Left upright of a dispenser's bridge, which also carries a 1.5 kg air box. z from the base's underside, y rearward from the upright's middle.

- Base side, 118 high, against the inner face: M6 slot nuts at y −31.5 and 38.5, z 22 and 102; 6 mm dowels at y ±44, z 8. Cables enter by a 22 mm hole at y 5, z 62 and climb to the beam.
- Beam end: 100 high, 102.4 deep (y ±51.2), top at z 470, reaching 30 past the inner face. M4 threads in its end at y −42, −12, 12, 47, about 44 above and below z 420.
- Air box, outer face: M4 screws at y −35 and 45, z 165 and 277; 10 mm cable hole at y 5, z 187.
- Front: two M3 cover screws at z 405 and 435, 27.5 from the inner face; key access to a sensor at z 401, 12 from it.
- 40 N sideways at z 420; sway below 0.05 mm.
- 300 a year.

Cables have to climb inside and sway has to stay small, and a hollow section serves both. The 35 x 112 mm extrusion has 4 to 6 mm walls and one inner web, with a second moment of about 283,000 mm⁴. Clamped at the upper bolts, it sways 40 x 318³ / (3 x 69,000 x 283,000) = 0.02 mm. A solid bar of the same mass would be 13.6 mm thick and sway 0.27 mm.

The top 100 mm is milled open from the inner face as a pocket for the beam. It is 104 mm wide, so the beam has 0.8 mm each side, with a lead-in at its mouth. Holes of 6 mm relieve the lower corners, where a cutter would leave a radius. The 5 mm outer wall stays whole, and the beam's screws pass through it in countersinks.

Openings of 12.5 mm in the outer wall let the M6 heads through to the inner one. The air box screws into threads in the outer wall.

The part in CadQuery (millimetres):

```python
"""Left column."""

import math
import cadquery as cq

BOTH = (-1, 1)
CLEARANCE = {3: 3.4, 4: 4.5, 5: 5.5, 6: 6.6}
COUNTERSINK = 2.24  # head diameter over thread diameter, ISO 10642
LEAD_IN = 0.5
DOWEL_D = 6
DOWEL_SLIP = DOWEL_D + 0.04
FOOT_H = 25
BASE_W = 460
SIDE_SLOTS = (22, 102)
CABLE_HOLE_D = 22
CABLE_HOLE_Y = 515
CABLE_HOLE_H = 62
COLUMN_W, COLUMN_D, COLUMN_Y = 35, 112, 510
COLUMN_INNER, COLUMN_OUTER, COLUMN_WALL, COLUMN_WEB = 6, 5, 4, -14
COLUMN_BOLT_Y, COLUMN_BOLT_WAY, RELIEF_D = (478.5, 548.5), 12.5, 6
COLUMN_DOWEL_Y = (466, 554)
COLUMN_DOWEL_H = 8
POCKET_LEAD = 0.8
SENSOR_KEY_WAY = 13
BEAM_Z, BEAM_H = 445, 100
BEAM_TOP = BEAM_Z + BEAM_H / 2
COLUMN_L = BEAM_TOP - FOOT_H
BEAM_PORTS = ((468, 44.7), (498, 44), (522, 44.7), (557, 44))  # y, and height from the beam's middle
X_COVER_SCREWS = (257.5, 15)
SENSOR_X = {"X": -229, "Y": -229, "Z": 111}
SENSOR_Y = 19
SENSOR_SCREWS = (13, 3.5)
BOX_AT = (-303.5, 447, 142)
TRAY_SCREWS, BOX_CABLE_AT, BOX_CABLE_D = [(y, z) for y in (28, 108) for z in (48, 160)], (68, 70), 10


def block(xs, ys, zs):
    size = [b - a for a, b in (xs, ys, zs)]
    return cq.Workplane().box(*size, centered=False).translate((xs[0], ys[0], zs[0]))


def groove(x, y, into, width=1.6, depth=0.6):
    """A decorative V along a profile's face."""
    corners = [(x, y - width / 2), (x + into * depth, y), (x, y + width / 2)]
    return cq.Workplane().polyline(corners).close().extrude(COLUMN_L)


def column_profile():
    """The right column; x counts from its inner face, y from its middle."""
    room = COLUMN_D / 2 - COLUMN_WALL
    xs = (COLUMN_INNER, COLUMN_W - COLUMN_OUTER)
    web = (COLUMN_WEB - COLUMN_WALL / 2, COLUMN_WEB + COLUMN_WALL / 2)
    front = block(xs, (-room, web[0]), (0, COLUMN_L)).edges("|Z and <Y").fillet(0.4).edges("|Z and >Y").fillet(2)
    back = block(xs, (web[1], room), (0, COLUMN_L)).edges("|Z and <Y").fillet(2).edges("|Z and >Y").fillet(0.4)
    return (
        cq.Workplane()
        .box(COLUMN_W, COLUMN_D, COLUMN_L, centered=(False, True, False))
        .edges("|Z and <X").fillet(1)
        .edges("|Z and >X").fillet(3)
        .cut(groove(COLUMN_W, 28, -1, 3, 0.8))
        .cut(groove(0, 33, 1, 2.5, 1))
        .cut(groove(0, -37, 1, 2.5, 1))
        .cut(front)
        .cut(back)
    )


def column_body():
    """What both columns share, as the right one has it."""
    room, seat = COLUMN_D / 2 - COLUMN_WALL, COLUMN_L - BEAM_H
    bolts = [(y - COLUMN_Y, h) for y in COLUMN_BOLT_Y for h in SIDE_SLOTS]
    inner = cq.Workplane("ZY")  # points are (height, y)
    outer = cq.Workplane("YZ", origin=(COLUMN_W, 0, 0))
    front = cq.Workplane("XZ", origin=(0, -COLUMN_D / 2, 0))

    mouth = (
        cq.Sketch()
        .rect(2 * (room + POCKET_LEAD), 2 * (BEAM_H + POCKET_LEAD))
        .vertices()
        .fillet(1 + POCKET_LEAD)
    )
    mouth = cq.Workplane("YZ", origin=(0, 0, COLUMN_L)).placeSketch(mouth).extrude(POCKET_LEAD, taper=45)

    return (
        column_profile()
        .cut(block((0, COLUMN_INNER + 1), (-room, room), (seat, COLUMN_L)))  # the beam's pocket
        .cut(block((0, COLUMN_W - COLUMN_OUTER), (1 - room, room - 1), (seat, COLUMN_L)))
        .copyWorkplane(inner)
        .pushPoints([(seat, s * (room - RELIEF_D / 2)) for s in BOTH])
        .hole(RELIEF_D, COLUMN_INNER + 1)
        .cut(mouth)
        # Dowel holes, with a lead-in
        .copyWorkplane(inner)
        .pushPoints([(COLUMN_DOWEL_H, y - COLUMN_Y) for y in COLUMN_DOWEL_Y])
        .cskHole(DOWEL_SLIP, DOWEL_SLIP + 2 * LEAD_IN, 90, COLUMN_INNER)
        .copyWorkplane(inner)
        .pushPoints([(h, y) for y, h in bolts])
        .hole(CLEARANCE[6], COLUMN_INNER)
        .copyWorkplane(outer)
        .pushPoints(bolts)
        .hole(COLUMN_BOLT_WAY, COLUMN_OUTER)
        .copyWorkplane(inner)
        .pushPoints([(CABLE_HOLE_H, CABLE_HOLE_Y - COLUMN_Y)])
        .hole(CABLE_HOLE_D, COLUMN_INNER)
        .copyWorkplane(outer)
        .pushPoints([(y - COLUMN_Y, BEAM_Z - FOOT_H + s * v) for y, v in BEAM_PORTS for s in BOTH])
        .cskHole(CLEARANCE[4], COUNTERSINK * 4, 90, COLUMN_OUTER)
        .copyWorkplane(front)
        .pushPoints([(X_COVER_SCREWS[0] - BASE_W / 2, BEAM_Z - FOOT_H + s * X_COVER_SCREWS[1]) for s in BOTH])
        .hole(3, COLUMN_WALL)
    )


def behind_x_cover(x, up):
    """The point of a column's front face that lies before a screw in the beam."""
    return x - math.copysign(BASE_W / 2, x), BEAM_Z - FOOT_H + up


def make_left_column():
    def under_box(y, z):
        return BOX_AT[2] + z - FOOT_H, BOX_AT[1] + y - COLUMN_Y

    outer = cq.Workplane("ZY", origin=(-COLUMN_W, 0, 0))  # points are (height, y)
    front = cq.Workplane("XZ", origin=(0, -COLUMN_D / 2, 0))
    return (
        column_body()
        .mirror("YZ")
        .copyWorkplane(front)
        .pushPoints([behind_x_cover(SENSOR_X["X"] - SENSOR_SCREWS[0], -SENSOR_Y)])
        .hole(SENSOR_KEY_WAY, COLUMN_WALL)  # to change X's sensor
        .copyWorkplane(outer)
        .pushPoints([under_box(*p) for p in TRAY_SCREWS])
        .hole(4, COLUMN_OUTER)
        .copyWorkplane(outer)
        .pushPoints([under_box(*BOX_CABLE_AT)])
        .hole(BOX_CABLE_D, COLUMN_OUTER)
    )


result = make_left_column()
```
